If a robot's elbow overruns its travel at full speed, a lug on one link runs into this buffer on the other. The buffer has to absorb the blow once and is then replaced.

- Energy: 1.2 kJ, to be taken within 20 mm, with little rebound and at most 110 kN on the castings.
- Seat: a flat machined face on a casting, with an M5 hole, drilled 15 mm deep and threaded for 12. The lug's rubber-faced end, 52 × 20 mm, arrives square to it and should touch 48 mm out.
- Room: a pocket 76 mm wide. Its floor lies 15 mm below the hole's centre, and the other link sweeps past 13 mm above it. After the blow the buffer must still clear that link.
- Cutting fluid and chips.
- Two per arm, 600 a year, plus spares.

Rubber or a spring would give the energy back. A column of soft aluminium keeps it by flowing, at about 105 MPa for 1050-H14.

The block is 18 × 39 × 48 mm. Less its 9.5 mm screw recess, 631 mm² carry the load, so it starts to yield at 66 kN. Shortened by 15 mm its section has grown by 48/33, and the force is 96 kN. The mean of about 80 kN over 15 mm takes the 1.2 kJ.

As it shortens it swells, and the 18 mm side grows to about 22 on average. But friction holds both ends, so the middle bulges most, to about 23.5 if they don't spread at all. That is just under 12 mm each way from the hole's centre, and leaves over 1 mm to the passing link and 3 mm to the pocket's floor. A block of 20 × 35 mm would carry the same load, but its middle would bulge to about 26 and leave nothing to the link. The 39 mm side grows to about 51, in a pocket of 76.

The M5 screw's head sits deep in the recess, on a floor 6 mm thick. The crushed end never reaches it, and the whole foot bears on the casting, so the screw only holds the block in place. Sawn 20 × 40 mm bar, milled to section, faced, drilled, counterbored to give the head a flat floor, and painted, is all this needs, and spares stay cheap.

The part in CadQuery (millimetres):

```python
"""Elbow buffer."""

import cadquery as cq

THREADS = {5: (0.8, 4.2, 5.5, 8.5, 4)}

across, width, length, screw = 18, 39, 48, 5  # so thin across that its middle, swollen by the blow, clears the passing link
BUFFER_FLOOR = 6

result = (
    cq.Workplane("XY")
    .box(across, width, length, centered=(True, True, False))
    .faces(">Z")
    .workplane()
    .cboreHole(THREADS[screw][2], THREADS[screw][3] + 1, length - BUFFER_FLOOR)
)
```
